The lower half of a toy quadcopter's body carries everything else. 100,000 a year. Millimetres; ground is z 0, origin amid the rotors, nose toward −y.

- Upper shell: seam z 39, higher at the nose; 1.7 screws from below at (±41.0, −52.5), (±42.5, 48.2), (±23.5, −32), (±27.5, 44) into Ø3.6 bosses ending at z 40.3.
- Arms: pivot on the first two pairs; bore Ø6.22, beam 9.6 wide, z 34.6–42.6; front −26° to 64°, rear 33° to −92°. Each lifts 0.6 N, 40 out. Round the post its root rises to z 45.4, Ø8.1; two Ø0.8 motor leads leave it above the beam.
- Battery: 33 wide at z 34, tapering to 32.8 at the bottom, z 24.45–38.7, y −10.5 to 69.5, leaves aft; latch barb 8 wide, back at y 63.2.
- Flight board: underside z 40.6, screws (±19, −18), (±19, 26). The battery header hangs under it, 11 wide, y −16 to −10.6, down to z 28, with two blades toward the battery.
- Camera: 21.8 wide, trunnions Ø5.2 at y −52.5, z 32.5, inserted from above; servo 13 × 16 × 8.2 from x 14.2. Its flex leaves aft, over the back wall of its bay.
- Clamp: z 39.6, screws (±8.5, −41.2).

So many neighbours at fixed places call for one moulding, in ABS, with walls of 0.95 mm.

The arms and the screws share four places, so one feature serves both. A hollow Ø6 post carries the arm, and the screw runs up inside it. Its 1.2 mm floor takes the screw's head below and the upper shell's boss above.

Each arm sweeps a window. One edge of it, backed by ribs, stops the open arm, and a further rib stops the folded one. The window is open at the seam and drafted by 3°, so the mould halves form it without a slide. The camera's bearings are slots open at the top for the same reason, and they let the camera drop in.

Battery rails leave 0.35 mm a side at the tail and narrow to 0.08 mm near the front, where the contacts must meet. A window in the belly catches the latch.

The sprue feeds the middle of the belly. Drilling it out leaves a Ø4.5 hole, but the battery lies 0.1 mm above it, so it vents next to nothing. The vents are four slots ahead of the battery.

The model, in build123d:

```python
"""Lower shell."""

import functools
import math
from build123d import *

WALL, RIB, BOX_WALL = 0.95, 1.05, 1.2  # shells and arms, their ribs, and the chin's front wall
DRAFT, RIB_DRAFT, SHUT_DRAFT = 1.0, 0.6, 3
BIG_PILOT = 1.35
BIG_CLEAR = 1.9
BIG_BOSS = 3.6
BIG_WELL = 3.5
ARM_LENGTH = 40  # fold axis to rotor axis
FRONT_ROTOR, FRONT_ANGLE, FRONT_FOLD = (77, -70), -26, 90  # the front arms fold back
REAR_ROTOR, REAR_ANGLE, REAR_FOLD = (76, 70), 33, -125  # the rear arms fold forward into the waist
PIVOT_Y = -52.5
PIVOT_Z = 32.5
BELLY, SEAM = 23.4, 39
FLOOR = BELLY + WALL
HOOD_HALF, WAIST_HALF = 30, 24
NOSE = [(12, -71.8), (HOOD_HALF, -59.2)]
TAIL = [(22.3, 62), (19, 65.5)]
HULL_FRONT, HULL_KNEE = -58.3, 28.6
HULL_PLAN = [(28.3, HULL_FRONT), (HOOD_HALF, -56), (HOOD_HALF, -16.5), (WAIST_HALF, -11.6), (WAIST_HALF, 30.4), *TAIL]
BELLY_PLAN = [(25.2, -53.4), (26.3, -51.9), (26.3, -17.8), (20.6, -13.1), (20.6, 30.4), (19.4, 63.8), (18, 65.3)]  # outline of the flat underside
FRONT_SHOULDER = [(27.5, -60.4), (34, -58.7), (40.8, -61.2), (47.2, -59.4), (50, -53.5), (49, -46.3), (26, -31.5), (26, -52)]
REAR_SHOULDER = [(20, 27.2), (49, 44.3), (51.2, 50.3), (46.8, 56.6), (41, 58.7), (20, 50)]
SHOULDERS = [(FRONT_SHOULDER, 32.5), (REAR_SHOULDER, 27.6)]  # plan, and the x at which its root steps up
SHOULDER_HAUNCH = [(27.6, [(28.6, -55.3), (29, -55.3), (29, -35), (28.6, -35)]), (32, [(28.6, -58.2), (32.6, -57.4), (32.6, -36.4), (28.6, -33.8)])]  # facets under a front shoulder's root: height, plan
SHOULDER_BOTTOM = 32.6
SHOULDER_TOP = 47
ROOT_STEP = 1
FORK, WINDOW_CORNER = (34.5, 42.7), 1.2
POST_D, POST_SOCKET, POST_SEAT, POST_TOP = 6, 40.3, 39.1, 42.7  # hollow posts that join the shells
SOCKET_PLAY = 0.25
LEAD_IN = 0.4
COLLAR_TOP = 45.4
STOP_RIB, STOP_SILL = (3.4, 10, 4.6, 6.9), (-1, 11, 1, 9)
GUIDE_AT, GUIDE_SLOT, GUIDE_THICK = 6, 1.1, 1.3  # fork for the motor's leads on the folded stop
SHELL_SCREWS = [(23.5, -32), (27.5, 44)]  # besides those in the hinges
BUMPER = [  # x, top, how far it stands ahead of the hood, seam between the shells, lower edge
    (12, 47.1, 2.4, 42.4, 40.4), (16.5, 47.5, 2.4, 39.8, 37.8), (24, 48.6, 2.4, 39.3, 37.3), (28.5, 48.3, 1.3, SEAM, 37.1)]
CHIN_ROOT = 37.9  # where the underside of the nose meets the hull
BAY_HALF, BAY_BACK = 11.4, -43.9  # the camera's bay
CHEEK_IN = [(-61.5, SEAM), (-61.3, 26.5), (-56, 19.8), (-54.8, 19.8), (-48, 24), (-48, SEAM)]
CHEEK_OUT = [(-58, SEAM), (-57.8, 28.7), (-53.1, 23.7), (-52.1, 23.7), (-48, 24), (-48, SEAM)]
CHEEK_X = (13.8, 16.8)
FOOT, FOOT_X = [(-52.4, 24.2), (-51.8, 18.8), (-51, 18), (-48, 18), (-46.6, 18.8), (-43, 24.2)], 25
VENTS = [(x, -17) for x in (-14, -11, 11, 14)]
SPRUE_HOLE = 4.5  # hole in the middle of the belly, where the sprue is drilled out
BEAM_HALF = 4.8
TRUNNION_D = 5.2
TRUNNION_END = 13.6
SERVO_X = 14.2
SERVO = (13, 16, 8.2)
CLAMP_Z, CLAMP_SCREW = 39.6, (8.5, -41.2)
CASE_HALF = 16.5
CASE_FRONT = -10.5
CASE_PLAY = 0.25
BARB_HALF = 4
BARB_Y = 63.2
PLUG_HALF = 5.5
PLUG_Z = 28
HEADER_BACK = -16
BOARD_Z = 40.6
BOARD_SCREWS = [(x, y) for x in (-19, 19) for y in (-18, 26)]


def lean(height, draft=DRAFT):
    return abs(height) * math.tan(math.radians(draft))


def polar(radius, angle, centre=(0, 0)):
    return centre[0] + radius * math.cos(math.radians(angle)), centre[1] + radius * math.sin(math.radians(angle))


def both(half):
    """An outline from its half at +x."""
    return [*half, *[(-x, y) for x, y in half[::-1] if x]]


def rect(x0, x1, y0, y1):
    return [(x0, y0), (x1, y0), (x1, y1), (x0, y1)]


def inset(outline, by):
    """The outline with each side moved inward."""
    turn = math.copysign(1, sum(a[0] * b[1] - a[1] * b[0] for a, b in zip(outline, [*outline[1:], outline[0]])))
    moved = []
    for a, b, c in zip([outline[-1], *outline], outline, [*outline[1:], outline[0]]):
        u, v = (Vector(b) - Vector(a)).normalized(), (Vector(c) - Vector(b)).normalized()
        step = (u + v) * (turn * by / (1 + u.dot(v)))
        moved.append((b[0] - step.Y, b[1] + step.X))
    return moved


def ruled(rings):
    return Solid.make_loft([Wire.make_polygon(ring) for ring in rings], ruled=True)


def tiers(outline, *levels):
    """A solid on the outline, through levels (z, how far in)."""
    return ruled([[(x, y, z) for x, y in inset(outline, by)] for z, by in levels])


def slab(outline, z0, z1, draft=RIB_DRAFT):
    """A prism that narrows from z0 to z1."""
    return tiers(outline, (z0, 0), (z1, lean(z1 - z0, draft)))


def pin(at, z0, z1, d, draft=RIB_DRAFT):
    """A round boss or core pin that narrows from z0 to z1."""
    plane = Plane((*at, z0), x_dir=(1, 0, 0), z_dir=(0, 0, z1 - z0))
    if not draft:
        return Solid.make_cylinder(d / 2, abs(z1 - z0), plane)
    return Solid.make_cone(d / 2, d / 2 - lean(z1 - z0, draft), abs(z1 - z0), plane)


def web(profile, thick, draft=DRAFT):
    """A rib in the plane y = 0 on a profile (x, z), thick at the height of the first point and thinner away from it."""
    return ruled([[(x, way * (thick / 2 - lean(z - profile[0][1], draft)), z) for x, z in profile] for way in (-1, 1)])


def chamfered_pin(at, z0, z1, d, draft=RIB_DRAFT, by=LEAD_IN):
    """A pin as above, with its end at z0 chamfered, or flared if by is negative."""
    neck = z0 + math.copysign(abs(by), z1 - z0)
    return rod((*at, z0), (*at, neck), d - 2 * by, d) + pin(at, neck, z1, d, draft)


def rod(start, end, d, end_d=None):
    way = Vector(end) - Vector(start)
    plane = Plane(start, z_dir=way)
    return Solid.make_cone(d / 2, end_d / 2, way.length, plane) if end_d else Solid.make_cylinder(d / 2, way.length, plane)


def brick(x0, x1, y0, y1, z0, z1):
    return Solid.make_box(x1 - x0, y1 - y0, z1 - z0, Plane((x0, y0, z0)))


def paired(*solids):
    """The solids, and their twins at -x."""
    return [*solids, *[s.mirror(Plane.YZ) for s in solids]]


def cut(solids):
    add(solids, mode=Mode.SUBTRACT)


def one(builder):
    (solid,) = builder.part.solids()
    return solid


FRONT_HINGE, REAR_HINGE = polar(-ARM_LENGTH, FRONT_ANGLE, FRONT_ROTOR), polar(-ARM_LENGTH, REAR_ANGLE, REAR_ROTOR)
HINGES = [(FRONT_HINGE, FRONT_ANGLE, FRONT_FOLD), (REAR_HINGE, REAR_ANGLE, REAR_FOLD)]  # those at +x
POSTS = [FRONT_HINGE, REAR_HINGE, *SHELL_SCREWS]
CEILING = SHOULDER_TOP - WALL


def nose_y(x):
    (x0, y0), (x1, y1) = NOSE
    return y0 + max(abs(x) - x0, 0) * (y1 - y0) / (x1 - x0)


def root_step(x, z, up):
    """What is taken off a shoulder outside its thicker root; z is the face that is left."""
    return ruled([[(x - 2 * ROOT_STEP, y, z + 2 * up * ROOT_STEP), (x + 2 * ROOT_STEP, y, z), (60, y, z), (60, y, z + 5 * up), (x - 2 * ROOT_STEP, y, z + 5 * up)] for y in (-70, 70)])


def across_nose(section, wall=0, up=1):
    """A solid across the nose. section(edge, face, top, seam, low) gives (y, z) from the y of the hood's edge and of the bumper's face, and its three heights."""
    rings = []
    for k, (x, top, proud, seam, low) in enumerate(BUMPER):
        at_end = k == len(BUMPER) - 1
        points = section(nose_y(x - wall * at_end), nose_y(x - wall * at_end) - proud, top, seam, low)
        rings.append([(x - at_end * (wall + up * (z - SEAM) * lean(1)), y, z) for y, z in points])
    return ruled([*[[(-x, y, z) for x, y, z in ring] for ring in rings[::-1]], *rings])


def chin(wall=0):
    """The lower shell's part of the nose, or with wall its room. It ends short of the camera, which drops in behind it."""
    skin, back = BOX_WALL * wall / WALL, HULL_FRONT + 0.4 + wall
    solid = across_nose(lambda edge, face, top, seam, low: [
        (face + skin, seam + wall), (face + 1.2 + skin / 2, low + wall), (back, min(low - 0.3, CHIN_ROOT) + wall), (back, seam + wall)], wall, up=-1)
    if wall:
        return solid - brick(-50, 50, HULL_FRONT, 0, BELLY, SEAM)
    return solid - slab(rect(-BAY_HALF, BAY_HALF, CHEEK_IN[0][0], BAY_BACK), SEAM + 6, SEAM - 6, -RIB_DRAFT)


@functools.cache
def lower_body(wall=0):
    """The lower shell as a solid, or with wall the room in it."""
    top = SEAM + wall
    with BuildPart() as body:
        levels = [(BELLY_PLAN, 0.6 * wall, BELLY + wall), (HULL_PLAN, wall + lean(SEAM - HULL_KNEE), HULL_KNEE + 0.35 * wall), (HULL_PLAN, wall, top)]
        add(ruled([[(x, y, z) for x, y in inset(both(plan), by)] for plan, by, z in levels]))
        for plan, step in SHOULDERS:
            bottom = SHOULDER_BOTTOM + wall
            add(paired(tiers(plan, (top, wall), (bottom - ROOT_STEP, wall + lean(SEAM - bottom + ROOT_STEP))) - root_step(step - wall / 4, bottom, -1)))
        if wall:
            add(paired(slab(rect(BAY_HALF, CHEEK_X[0] + 0.3, CHEEK_IN[0][0] + 1.3, PIVOT_Y), top, HULL_KNEE)))
        else:
            add(paired(ruled([[(x - lean(SEAM - z), y, z) for y, z in side] for x, side in ((BAY_HALF - 1, CHEEK_IN), (CHEEK_X[0], CHEEK_IN), (CHEEK_X[1], CHEEK_OUT))])))
            add(paired(Pos(FOOT_X, 0) * Rot(0, 0, 90) * web(FOOT, 2.5, 3)))
            add(paired(ruled([[(x, y, z) for x, y in ring] for z, ring in SHOULDER_HAUNCH])))
        cut(slab(rect(-BAY_HALF - wall, BAY_HALF + wall, -70, BAY_BACK + wall), top + 1, BELLY - 5, -RIB_DRAFT))
    return one(body)


def fork_window(hinge, angle, fold, z):
    """The window that an arm sweeps in its shoulder, from the fork's face at z to the seam. Its square edge stops the open arm; its inboard corners are round."""
    way, up, reach, half = math.copysign(1, fold), math.copysign(1, SEAM - z), 18, BEAM_HALF + 0.03
    corner = polar(half / math.cos(math.radians(90 - abs(fold) / 2)), fold / 2 + 180)
    swept = [corner, (reach, -way * half), polar(reach * 1.3, fold / 2), polar(half, fold + way * 90, polar(reach, fold))]
    with BuildPart() as end:
        with BuildSketch(Plane.YZ.offset(half)) as section:
            Polygon((0, z), (way * (half + WINDOW_CORNER), z), (way * (half + WINDOW_CORNER + lean(SEAM + up - z, SHUT_DRAFT)), SEAM + up), (0, SEAM + up), align=None)
            fillet(section.vertices().sort_by_distance((way * half, z, 0))[0], WINDOW_CORNER)
        extrude(amount=reach - half, dir=(1, 0, 0))
    return Pos(*hinge) * Rot(0, 0, angle) * (slab(swept, z, SEAM + up, -SHUT_DRAFT) + Rot(0, 0, fold) * one(end))


def folded_stop(hinge, angle, fold):
    """The rib that the folded arm meets. Its inner end rises as a fork, through which the motor's leads slide."""
    inner, outer, top = GUIDE_AT - GUIDE_SLOT / 2, GUIDE_AT + GUIDE_SLOT / 2, COLLAR_TOP - 0.3
    profile = [(inner - RIB - 0.2, SHOULDER_BOTTOM + 0.6), (16, SHOULDER_BOTTOM + 0.6), (16, SEAM - 0.2), (outer + RIB + 0.1, SEAM - 0.2), (outer + RIB, top), (outer + 0.1, top),
               (outer, FORK[1] + 0.1), (inner, FORK[1] + 0.1), (inner - 0.1, top), (inner - RIB, top)]
    return Pos(*hinge) * Rot(0, 0, angle + fold) * Pos(0, math.copysign(BEAM_HALF + GUIDE_THICK / 2, fold)) * web(profile, GUIDE_THICK, RIB_DRAFT)


def at_open_stop(hinge, angle, fold, outline, z0, z1):
    """A rib by the edge of the window that the open arm bears on; the outline runs along the arm and out toward that edge."""
    return Pos(*hinge) * Rot(0, 0, angle) * slab([(x, -math.copysign(y, fold)) for x, y in outline], z0, z1, -RIB_DRAFT)


def hollow_post(at, base, top):
    return pin(at, base, top, POST_D + 2 * lean(FORK[0] - base, RIB_DRAFT))


def post_socket(at, top):
    """Takes a boss of the upper shell, which seats on its floor."""
    return chamfered_pin(at, top, POST_SOCKET, BIG_BOSS + SOCKET_PLAY + 2 * lean(top - POST_SOCKET, RIB_DRAFT), RIB_DRAFT, -0.3)


def trunnion_slot():
    """The open bearing of the camera, through both cheeks."""
    r = TRUNNION_D / 2 + 0.12
    with BuildPart() as slot:
        with BuildSketch(Plane.YZ):
            with Locations((PIVOT_Y, PIVOT_Z)):
                Circle(r)
                Polygon((-r, 0), (r, 0), (r + lean(8, SHUT_DRAFT), 8), (-r - lean(8, SHUT_DRAFT), 8), align=None)
        extrude(amount=TRUNNION_END, both=True)
    return one(slot)


def flex_notch():
    return slab(rect(-4, 4, BAY_BACK - 1, BAY_BACK + 2), SEAM + 1, SEAM - 2, SHUT_DRAFT)


def battery_mouth():
    return slab(rect(-CASE_HALF - CASE_PLAY, CASE_HALF + CASE_PLAY, 56, 70), FLOOR, SEAM + 1, -SHUT_DRAFT)


def screw_wells():
    return paired(*[pin(at, POST_SEAT, BELLY - 1, BIG_WELL, -RIB_DRAFT) for at in POSTS])


def latch_window():
    return rect(-BARB_HALF - 0.4, BARB_HALF + 0.4, BARB_Y - 4.5, BARB_Y + 0.2)


def vent_outlines():
    return [rect(x - 0.7, x + 0.7, y - 4, y + 4) for x, y in VENTS]


@functools.cache
def lower_moulding():
    rail = CASE_HALF + CASE_PLAY
    servo_front, servo_bottom = PIVOT_Y - SERVO[2] / 2, PIVOT_Z - SERVO[2] / 2
    with BuildPart() as shell:
        add([lower_body(), chin()])
        cut([lower_body(WALL), chin(WALL)])
        within = lower_body(WALL / 2).fuse(brick(-55, 55, -70, 70, SEAM - 1, 50))
        for outline, top in ((STOP_RIB, SEAM), (STOP_SILL, FORK[0] - 0.1)):  # back the arm's stop, and tie it to the post
            add(paired(*[at_open_stop(*hinge, rect(*outline), top, SHOULDER_BOTTOM) & lower_body(WALL / 2) for hinge in HINGES]))
        cut(paired(*[fork_window(*hinge, FORK[0]) for hinge in HINGES]))
        add(paired(*[folded_stop(*hinge) & lower_body(WALL / 2).fuse(pin(hinge[0], SEAM, CEILING, 4 * GUIDE_AT, 0)) for hinge in HINGES]))
        # battery bay: mouth, rails that close in before the blades meet, end stops with the bracket behind the header, and the latch's window
        cut(battery_mouth())
        snug = CASE_HALF - 0.02
        add(paired(slab([(snug, CASE_FRONT - 1), (rail + RIB, CASE_FRONT - 1), (rail + RIB, 63), (rail + 0.1, 63), (rail, 60), (rail, CASE_FRONT + 14), (snug, CASE_FRONT + 9)], FLOOR - 0.2, FLOOR + 3),
                   slab(rect(PLUG_HALF + 0.5, rail + 0.5, CASE_FRONT - 1.1, CASE_FRONT - 0.03), FLOOR - 0.2, FLOOR + 2.9)))
        bracket = both([(PLUG_HALF + 0.2 + RIB, HEADER_BACK - 1.25), (PLUG_HALF + 0.2 + RIB, CASE_FRONT - 0.3), (PLUG_HALF + 0.2, CASE_FRONT - 0.3), (PLUG_HALF + 0.2, HEADER_BACK - 0.1)])
        add(slab(bracket, FLOOR - 0.2, PLUG_Z + 4))
        cut([slab(outline, BELLY - 1, FLOOR + 0.1, 0) for outline in (latch_window(), *vent_outlines())])
        # posts for the arms and the shell screws
        posts = [(at, BELLY, POST_TOP) for at in SHELL_SCREWS] + [(at, SHOULDER_BOTTOM + 0.5, COLLAR_TOP - 0.1) for at, _, _ in HINGES]
        add(paired(*[hollow_post(*post) & within for post in posts], *[pin(at, SHOULDER_BOTTOM + 0.5, FORK[0], 2 * BEAM_HALF, 0) for at, _, _ in HINGES]))
        cut([*screw_wells(), *paired(*[post_socket(at, top) for at, _, top in posts])])
        cut(paired(*[pin(at, POST_SEAT, POST_SOCKET, BIG_CLEAR, 0) for at in POSTS]))
        # bosses of the flight board and the camera clamp
        spots = [*[(at, BOARD_Z) for at in BOARD_SCREWS], *[((way * CLAMP_SCREW[0], CLAMP_SCREW[1]), CLAMP_Z) for way in (-1, 1)]]
        add([pin(at, top, FLOOR - 0.2, BIG_BOSS, -RIB_DRAFT) for at, top in spots])
        add(paired(slab(rect(CLAMP_SCREW[0] - 1.3, CLAMP_SCREW[0] + 1.3, BAY_BACK + WALL / 2, CLAMP_SCREW[1]), SEAM, FLOOR - 0.2, -RIB_DRAFT)))
        cut([pin(at, top, top - 7, BIG_PILOT, 0) for at, top in spots])
        # camera bearings, the notch for its flex, and the cradle of the servo
        cut([trunnion_slot(), flex_notch()])
        for x in (SERVO_X + 3, SERVO_X + 8):
            add(slab(rect(x, x + RIB, PIVOT_Y, servo_front + SERVO[1] + 2.5), PIVOT_Z, FLOOR - 0.2, -RIB_DRAFT))
        add(slab(rect(SERVO_X + SERVO[0] + 0.25, HOOD_HALF - WALL / 2, PIVOT_Y + 5, PIVOT_Y + 5 + RIB), PIVOT_Z, FLOOR - 0.2, -RIB_DRAFT) & within)  # its end stop
        cut(slab(rect(SERVO_X, SERVO_X + SERVO[0], PIVOT_Y - 1, servo_front + SERVO[1] + 0.25), servo_bottom, PIVOT_Z + 1, -RIB_DRAFT))
        # the hull's sides run on across the shoulders' mouths
        for line in (((HOOD_HALF, -56), (HOOD_HALF, -33)), ((WAIST_HALF, 30.4), (22.85, 52))):
            add(paired(slab([*[(x - 0.15, y) for x, y in line], *[(x - 0.15 - WALL, y) for x, y in line[::-1]]], SEAM - 0.2, BELLY, -RIB_DRAFT) & within))
        # lips that line up the upper shell
        for x, y in ((HOOD_HALF, -22), (WAIST_HALF, 8)):
            add(paired(slab(rect(x - 2.1, x - 1.1, y - 4, y + 4), SEAM + 1.3, BELLY, -RIB_DRAFT).fuse(
                brick(x - 1.5, x - 0.5, y - 4, y + 4, BELLY, SEAM)) & within))
    return one(shell)


with BuildPart() as shell:
    add(lower_moulding())
    cut(pin((0, 0), BELLY - 1, FLOOR + 1, SPRUE_HOLE, 0))

result = one(shell)
```
